The rod of a pulling solenoid joins the armature to the machine's clevis, which has an M12 × 1.75 thread. All positions are from the threaded tip, with the rod out; it then moves 30 mm inward, or 31.5 mm on a hard landing.

Two 12 mm dry bushes guide it, at 72 to 84 mm and 187.5 to 199.5 mm. Wiper lips touch it at 67.5 and 205 mm and must never run on thread or off the end. The armature, bored 12 mm, sits from 89.5 to 122 mm, with a 5 mm cross pin at 97 mm. It slides on from the tail.

The clevis may pull outward with 300 N. When the armature stops inward, the 4 kg load runs on and pushes the rod against it. The rod crosses the magnet's working gap and must not carry flux there. Dusty air, 112 °C, 600 a year.

Because it crosses the working gap, the rod is non-magnetic stainless 303. It is turned from bar, and its journals are ground to 11.97 mm for the dry bushes.

The M12 thread is 35 mm long. On a hard landing the front lip comes to 36 mm from the tip, so it stays on plain rod. The whole length is 210 mm, which keeps the tail past the rear lip when the rod is out.

A collar 16 mm across and 3 mm wide ends at 89.5 mm, against the armature. It takes the push when the load lands, so the cross pin does not. Its 0.4 mm fillets ease the corners. The 5 mm pin hole at 97 mm leaves about 54 mm² of section, and 300 N gives 6 MPa there. Both ends have 1.2 mm chamfers to enter bushes and wipers.

The model, in OpenSCAD:

```openscad
// Rod. Non-magnetic, so that it doesn't short the working gap.

$fn = 96;

WELL_X = 6;
BUFFER_T = 5;
ROD_D = 12;  // its end is ISO metric M12, for a DIN 71752 clevis
JOURNAL_D = ROD_D - 0.03;  // within the f7 that the bushes ask for
ROD_BARE = 29;  // from the thread to the front face, rod out
THREAD_L = 35;
ROD_L = 210;
ROD_CHAMFER = 1.2;
COLLAR_D = 16;  // bears the load's momentum when the armature lands
COLLAR_L = 3;
COLLAR_R = 0.4;
BOSS_ROOM_L = 14.5;
PIN_D = 5;
PIN_AT = 22;
ARMATURE_X = WELL_X + BUFFER_T;
ROD_X = -ROD_BARE - THREAD_L;
COLLAR_AT = ARMATURE_X + BOSS_ROOM_L - COLLAR_L - ROD_X;
ROD_PIN_AT = ARMATURE_X + PIN_AT - ROD_X;

// Points of an arc of radius r about c, from angle a to angle b, clockwise.
function arc(c, r, a, b) =
    [for (t = [a : -7.5 : b]) c + r * [cos(t), sin(t)]];

// Half section of the rod: radius along x, length along y.
module profile() {
    fillet_x = JOURNAL_D / 2 + COLLAR_R;
    polygon(concat(
        [[0, 0],
         [JOURNAL_D / 2 - ROD_CHAMFER, 0],  // the M12 thread at x = 0 is cut, but drawn plain
         [JOURNAL_D / 2, ROD_CHAMFER]],
        arc([fillet_x, COLLAR_AT - COLLAR_R], COLLAR_R, 180, 90),
        [[COLLAR_D / 2, COLLAR_AT],
         [COLLAR_D / 2, COLLAR_AT + COLLAR_L]],
        arc([fillet_x, COLLAR_AT + COLLAR_L + COLLAR_R], COLLAR_R, 270, 180),
        [[JOURNAL_D / 2, ROD_L - ROD_CHAMFER],
         [JOURNAL_D / 2 - ROD_CHAMFER, ROD_L],
         [0, ROD_L]]
    ));
}

module rod() {
    difference() {
        rotate([0, 90, 0])
            rotate_extrude()
                profile();
        translate([ROD_PIN_AT, 0, 0])
            cylinder(d = PIN_D, h = COLLAR_D, center = true);
    }
}

rod();
```
